Through this shaft a small outrunner's rotor runs in its bearings and centres the propeller. Heights in mm above the motor's mounting face.
- Bearings: 2 bore, at 0 to 2.3 and 4.4 to 6.7; inner rings 3.2 across.
- Under the lower one: a 0.2 shim, then a DIN 6799 clip, size 1.5, 0.4 thick. Nothing may reach below -2.
- On the upper one: a rubber ring of 0.8 cord, to be held squeezed to 0.6.
- Rotor bell: bore 2.00 from height 8.1 to 10.5, pressed on, and it must stop at the right height.
- Propeller: bore 1.5, from 10.5 to 15.1, slips on by hand.
- 12 mN m, 2 N of pull upward, 50,000 rpm, hard pushes downward in crashes.
- 80,000 a year.

One collar solves two of these demands. It is 3 mm across and runs from height 7.3 to 8.1. Its upper face stops the bell when it is pressed on; its lower face holds the rubber ring at 0.6 mm. In a crash the collar lands on the upper bearing's inner ring, and being smaller than 3.2 mm it doesn't reach past that ring.

The shaft is turned on both sides of the collar from 420 stainless, which hardens, and then ground where the bearings and the bell sit. Journals are 2.00 mm. The bell's seat is 2.02, a press fit with a chamfer to start it.

Above the bell a 1.48 mm stud rises to 14.5 mm. It centres the propeller with 0.01 mm a side and ends 0.6 mm below the hub's top. At the lower end a groove 1.5 mm across and 0.45 wide takes the clip, with 0.7 mm of shaft left below to hold it.

The model, in OpenSCAD:

```openscad
// Shaft.

$fn = 96;

BELL_WEB_Z = 8.1;
SEAT_Z = 10.5;
// its seat in the bell is ground to s6
SHAFT_D = 2;
SHAFT_FIT = 0.02;
SHAFT_END = -1.3;
// the shaft is pressed home against its collar
COLLAR_D = 3;
COLLAR_T = 0.8;
STUD_D = 1.48;
STUD_L = 4;
COLLAR_Z = BELL_WEB_Z - COLLAR_T;
SHIM_T = 0.2;
CLIP_T = 0.4;
GROOVE_D = 1.5;
GROOVE_W = 0.45;
// broken edges; a lead-in is LEAD_IN long and EDGE deep
EDGE = 0.15;
LEAD_IN = 0.3;

journal = SHAFT_D / 2;
seat = (SHAFT_D + SHAFT_FIT) / 2;
stud = STUD_D / 2;
top = SEAT_Z + STUD_L;
groove = -SHIM_T - CLIP_T;
shoulder = SEAT_Z - 0.1;

module shaft() {
    rotate_extrude()
        polygon([
            [0, SHAFT_END],
            [journal - EDGE, SHAFT_END],
            [journal, SHAFT_END + LEAD_IN],
            [journal, groove],
            [GROOVE_D / 2, groove],
            [GROOVE_D / 2, groove + GROOVE_W],
            [journal, groove + GROOVE_W],
            [journal, COLLAR_Z],
            [COLLAR_D / 2, COLLAR_Z],
            [COLLAR_D / 2, BELL_WEB_Z],
            [seat, BELL_WEB_Z],
            [seat, shoulder - EDGE],
            [seat - EDGE, shoulder],
            [stud, shoulder],
            [stud, top - LEAD_IN],
            [stud - EDGE, top],
            [0, top]
        ]);
}

shaft();
```
